A small solenoid has to hang over a robot's brake pin, and this bracket carries it. Take the pin's axis and the plate it rises from as datum. The pin's head is 7 mm across; its top lies at 2.5 mm when held down, and the bracket must stop it at 5 mm. A toothed wheel turns at heights of 3 to 4.5 mm and reaches from the inner side to 1.5 mm short of the axis; nuts and washers stand 7 mm inward. The plate has two M2.5 threads 9 mm outward, 3 mm to each side, and on the smaller joints ends 13 mm outward, in a round edge of 34.5 mm radius. The solenoid is 13 mm across, sits at 7.5 mm and has an M5 x 0.5 neck 2.3 mm long. Forces stay below 5 N. Six go into each robot, so 12,000 a year.

Forces are tiny, so position and price decide. The side view is the same across the whole width: an L with a foot beside the pin and a roof over it. I have that angle extruded in 6063-T6 and saw it into 12 mm slices, which leaves only three holes to drill and one to tap.

The roof's underside is at 5 mm. It stops the pin there and clears the toothed wheel by 0.5 mm. The roof is 2.5 mm thick, enough for the solenoid's neck, and reaches 4.5 mm inward, 2.5 mm short of the nuts.

The foot runs from 4.5 to 12.5 mm outward, 1 mm clear of the pin's head and, at its middle, 0.5 mm within the plate's edge. That edge is round, so the foot's outer corners pass it by 0.03 mm, which does no harm. Two 2.9 mm holes pass through its full height of 7.5 mm. The screws' 4.5 mm heads clear the solenoid's body by 0.7 mm.

The model, in OpenSCAD:

```openscad
// Brake bracket, drawn from the pin's axis and the plate: z up, x outward.
//
// The result is the copy in the robot's first joint, placed and turned as it stands there, with the origin on the floor under the robot.

$fn = 96;

SHOULDER_HEIGHT = 122;
POSE = [-37, -24, 112, -87, 68, 90];  // from the upright arm
BRAKE_ANGLE = 25;
PIN_HEAD = 2.5;
PIN_TRAVEL = 2;
PIN_OVER = 0.5;
BRACKET_WIDTH = 12;
BRACKET_HEIGHT = 7.5;
BRACKET_ROOF = PIN_HEAD + PIN_TRAVEL + PIN_OVER;
BRACKET_NOSE = -4.5;
BRACKET_STEP = 4.5;
BRACKET_HEEL = 12.5;
BRACKET_SCREWS = [[9, -3], [9, 3]];
CLEAR = 2.9;  // for the M2.5 screws

bearing_bore = 25;
top = 38;
shaft_r = bearing_bore / 2;
pin_r = shaft_r + 14;

MOUNT = 776;
eps = 0.1;

module brake_place() {
    rotate([0, 0, BRAKE_ANGLE]) translate([pin_r, 0, top]) children();
}

module hole(d) {
    translate([0, 0, -eps]) cylinder(h = BRACKET_HEIGHT + 2 * eps, d = d);
}

module brake_bracket() {
    difference() {
        rotate([90, 0, 0])
            linear_extrude(BRACKET_WIDTH, center = true)
                polygon([
                    [BRACKET_STEP, 0], [BRACKET_HEEL, 0],
                    [BRACKET_HEEL, BRACKET_HEIGHT], [BRACKET_NOSE, BRACKET_HEIGHT],
                    [BRACKET_NOSE, BRACKET_ROOF], [BRACKET_STEP, BRACKET_ROOF]
                ]);
        hole(5);
        for (p = BRACKET_SCREWS)
            translate(p) hole(CLEAR);
    }
}

translate([0, 0, MOUNT + SHOULDER_HEIGHT])
    rotate([0, 0, -90 + POSE[0]])
        brake_place() brake_bracket();
```
